- Job: the moving member of a robot's slewing stop. A dog on the turning part pushes it along a guide until it meets a crush tube.
- Datum: the base's flat face, on which it slides, and the guide's middle.
- Guide: a channel 70.5 mm wide and 40.5 mm high, under a roof with a slot 54 mm wide. The roof's top is 55 mm up.
- Dog: 40 mm wide, its underside 58 mm above the face. The turret behind it passes at 92 mm.
- At the stop, the dog's flank is 27 mm past the guide's middle, and the tube's end is 92 mm from the middle on the same side. The tube is 40 mm across, its axis 25 mm up.
- Load: about 145 kN in a crash, while the tube folds; otherwise light pushing.
- Indoors, with paper dust. 400 a year.

The pin must bridge 65 mm between dog and tube, at two different heights, and stay captive. A broad foot with a round pin on top does this.

The foot is 70 x 80 x 40 mm, with 0.5 mm play in the channel's width and height. The roof overlaps it on both sides, so it can't tip out. The pin is 50 mm across: 25 mm of pin and 40 mm of foot make up the 65 mm. At 88 mm high it overlaps the dog by 30 mm and stays 4 mm under the turret.

The tube reaches 45 mm up, so the top 5 mm of its end would miss a plain foot, and in a crash it could fold askew and absorb less. A rib on the foot, 52 mm wide and 10 mm high, therefore runs from end to end under the pin, and covers the tube with 5 mm to spare. It slides in the roof's slot with 1 mm of room on each side, and stays 8 mm under the dog.

In a crash the force acts about 23 mm above the rib: 145,000 x 23 / 12,270 mm³ = 270 MPa of bending at the pin's root. Plain C45 yields at about 300 MPa, which is too close for a crash, so the steel is quenched and tempered 42CrMo4. A 2 mm radius eases the root. Only at the sides, where the crash hardly bends the pin, do the rib's flanks trim it.

Foot, rib and pin are milled from one piece of flat bar, so there is no joint at the most loaded section.

The part in FreeCAD (millimetres):

```python
"""J1 stop pin."""

import FreeCAD as App
import Part
from FreeCAD import Vector


class J1_STOP:
    pin = 50
    pin_high = 88
    root = 2
    foot = 70
    foot_long = 80
    foot_high = 40
    rib = 52
    rib_high = 10


top = J1_STOP.foot_high + J1_STOP.rib_high
pin = Part.makeBox(J1_STOP.foot, J1_STOP.foot_long, top, Vector(-J1_STOP.foot / 2, -J1_STOP.foot_long / 2, 0))
pin = pin.fuse(Part.makeCylinder(J1_STOP.pin / 2, J1_STOP.pin_high)).removeSplitter()
root_edges = [e for e in pin.Edges if isinstance(e.Curve, Part.Circle) and abs(e.CenterOfMass.z - top) < 0.01]
pin = pin.makeFillet(J1_STOP.root, root_edges)

# Room for the guide's roof on both sides leaves the rib, which covers the top of the crush tube
for side in (-1, 1):
    x = side * (J1_STOP.rib + J1_STOP.foot) / 2
    pin = pin.cut(Part.makeBox(J1_STOP.foot, 2 * J1_STOP.foot_long, J1_STOP.pin_high,
                               Vector(x - J1_STOP.foot / 2, -J1_STOP.foot_long, J1_STOP.foot_high)))

result = pin.removeSplitter()
Part.show(result)
```
